Two steel hoops are the hand levers that turn the locking tube of a sheet metal brake, and each of their four legs needs a piece that joins it rigidly to the tube. From its top face down, the tube offers a 16 mm hole through its 3 mm wall and a slanting web 30 mm down, then, in line, a 9 mm hole in a 3 mm floor 39 mm down; the hoop's leg stands on the top face, has a 16 mm bore that is straight for 104 mm, and a 6.4 mm cross hole 20 mm up, parallel to the tube. The hardest pull is 300 N at the hands, 320 mm up, or 300 x 320 / 4 = 24 N m on each leg, and hoops let go on opening strike their stops with an estimated 4.5 to 6 J in all; the brake works in rain, and 8,000 pieces are needed a year.

Both neighbours have 16 mm holes, so the stub is almost a plain bar, turned from both ends. The neck is 15.9 mm for a close fit in the tube. The upper part is 15.7 mm, so that the hoop slides on easily, and enters it by 50 mm.

The neck is 39 mm long and stands on the tube's floor. An M8 screw from below draws it down, while the top wall and the slanting web hold it sideways. The tapped hole is 21 mm deep and ends 18 mm under the top face, so the stub is solid where it bends most: 24,000 / 380 mm³ = 63 MPa. The cross hole runs parallel to the tube, along the neutral axis of that bending.

Hoops that are let go load the necks far harder, to an estimated 280 to 330 MPa, which is still to be tested. Free-cutting steel turns quickly at 8,000 a year, and zinc protects it from rain.

CAD program (FreeCAD, mm):

```python
"""Hoop stub."""

import FreeCAD as App
import Part
from FreeCAD import Vector

M8 = 8
STUB_LENGTH, STUB_PLAY, STUB_CHAMFER = 50, 0.3, 1
HOOP_NECK_D = 16
NECK_PLAY = 0.1
STUB_HOLE_DEPTH = 21
STUB_PIN_AT, PIN_HOLE = 20, 6.4
CRANK = 26
LOCK_WALL = 3
LOBE_RADIUS = 8
HOOP_D, HOOP_WALL = 26, 5
HOOP_BORE = HOOP_D - 2 * HOOP_WALL
RIGHT = Vector(1, 0, 0)

HOOP_NECK = CRANK + 2 * LOBE_RADIUS - LOCK_WALL
bore = HOOP_BORE
neck_d = HOOP_NECK_D
neck = HOOP_NECK

spigot = Part.makeCylinder((bore - STUB_PLAY) / 2, STUB_LENGTH)
spigot = spigot.fuse(
    Part.makeCylinder((neck_d - NECK_PLAY) / 2, neck, Vector(0, 0, -neck))
).removeSplitter()
rims = [
    e for e in spigot.Edges
    if min(abs(e.CenterOfMass.z + neck), abs(e.CenterOfMass.z - STUB_LENGTH)) < 1e-3
]
spigot = spigot.makeChamfer(STUB_CHAMFER, rims)

stud_hole = Part.makeCylinder(M8 / 2, STUB_HOLE_DEPTH, Vector(0, 0, -neck))
pin_hole = Part.makeCylinder(PIN_HOLE / 2, 2 * bore, Vector(-bore, 0, STUB_PIN_AT), RIGHT)
spigot = spigot.cut(stud_hole).cut(pin_hole)

result = spigot
Part.show(result)
```
